- Covers the wiring opening in a motor's side and leads a 6.5 mm power lead out, parallel to the face. IP54.
- Datum: the centre of the gasket's outline on the flat housing face; +y is the lead's way out. The opening is up to 20.8 mm wide and runs from y = −22 to +4.
- Threads: M3 at (±16.5, −20) and (±19.5, +20).
- Gasket: a rubber frame 2 mm thick, 23 × 48 mm inside and 27.4 × 52.4 mm outside, with corner radii of 4 and 6.2 mm.
- A bush, one piece with the gasket, surrounds the lead at the +y end. It is an arch 10 mm wide and 11.2 mm high. Inside the cover it has a collar 11.8 mm wide, ending at y = 23.7. Behind the collar an aluminium sleeve is crimped on the lead, to a hexagon 10 mm across flats and 5 mm long. Sleeve and collar must take a hand's pull on the lead.
- Contents: live 220 V plugs, and cores bent up to 18.6 mm above the face; an earth lug reaches x = 11.2.
- Height: at most 30 mm.
- Up to 100 °C; 10,000 a year.

Live plugs lie inside, so the cover is an insulator: PBT-GF30 in the flame-retardant V0 grade, injection-moulded with 1° of draft.

The hood is 23 × 48 mm inside and 19 mm high, just over the bent cores. With a 1.7 mm wall it stands 20.7 mm off the face. Its rounded top edges follow the same wall.

The 46 × 57 mm flange is 3.5 mm thick and carries the four screws outside the gasket. A rebate 1.6 mm deep takes the 2 mm rubber. The flange lands on the housing once the gasket is squeezed by 0.4 mm, a fifth, so tight screws can't crush it.

At the lead's end, the arched opening is 9.4 mm wide and 10.5 mm high. It squeezes the bush by 0.6 mm across and 0.7 mm in height, which seals it on the lead. The 11.8 mm collar keeps the bush in place, but it is soft and the lead can slide in it, so alone it wouldn't hold a pull. The crimped sleeve behind it, 10 mm across flats, can't pass the 9.4 mm opening, so a pull ends on the wall, with the collar between.

CAD program (CadQuery, mm):

```python
"""Power outlet cover."""

import cadquery as cq

OUTLET_SCREWS = [(16.5, -20), (19.5, 20)]
LEAD_AXIS = 6.2
COVER, COVER_FLANGE, HOOD_ROOM, HOOD_R, HOOD_WALL = (46, 57), 3.5, (23, 48, 19), 4, 1.7
GASKET_ROOM = 1.6
GASKET_W = 2.2
BUSH_W = 10
CLEAR = {2: 2.2, 3: 3.4}
COVER_SCREWS = [(side * x, y) for x, y in OUTLET_SCREWS for side in (-1, 1)]  # on the outlet's face


def rounded(width, length, radius):
    return cq.Sketch().rect(width, length).vertices().fillet(radius)


def arch(y, width, centre=LEAD_AXIS):
    """The section of the power lead's bush, across the lead at y."""
    r = width / 2
    return (
        cq.Workplane("XZ", origin=(0, y, 0))
        .moveTo(-r - 0.15, 0)
        .lineTo(r + 0.15, 0)
        .lineTo(r, centre)
        .threePointArc((0, centre + r), (-r, centre))
        .close()
    )


def cover_room():
    """What the core leaves free in the power cover; outside the gasket's rebate the flange lies on the housing."""
    room = (
        cq.Workplane("XY")
        .placeSketch(rounded(*HOOD_ROOM[:2], HOOD_R))
        .extrude(HOOD_ROOM[2], taper=1)
        .faces(">Z")
        .edges()
        .fillet(HOOD_R - 0.7)
    )
    gasket = (
        cq.Workplane("XY")
        .placeSketch(rounded(*(size + 2 * GASKET_W + 0.4 for size in HOOD_ROOM[:2]), HOOD_R + GASKET_W + 0.2))
        .extrude(GASKET_ROOM, taper=1)
    )
    bush = arch(COVER[1] / 2 + 1, BUSH_W - 0.6, LEAD_AXIS - 0.4).extrude(7)
    return room.union(gasket).union(bush)


hood = (
    cq.Workplane("XY")
    .placeSketch(rounded(HOOD_ROOM[0] + 2 * HOOD_WALL, HOOD_ROOM[1] + 2 * HOOD_WALL, HOOD_R + HOOD_WALL))
    .extrude(HOOD_ROOM[2] + HOOD_WALL, taper=1)
    .faces(">Z")
    .edges()
    .fillet(HOOD_R - 0.7 + HOOD_WALL)
)
flange = cq.Workplane("XY").placeSketch(rounded(*COVER, 3.2)).extrude(COVER_FLANGE, taper=1)
screws = cq.Workplane("XY").pushPoints(COVER_SCREWS).circle(CLEAR[3] / 2).extrude(COVER_FLANGE)

result = hood.union(flange).cut(cover_room()).cut(screws)
```
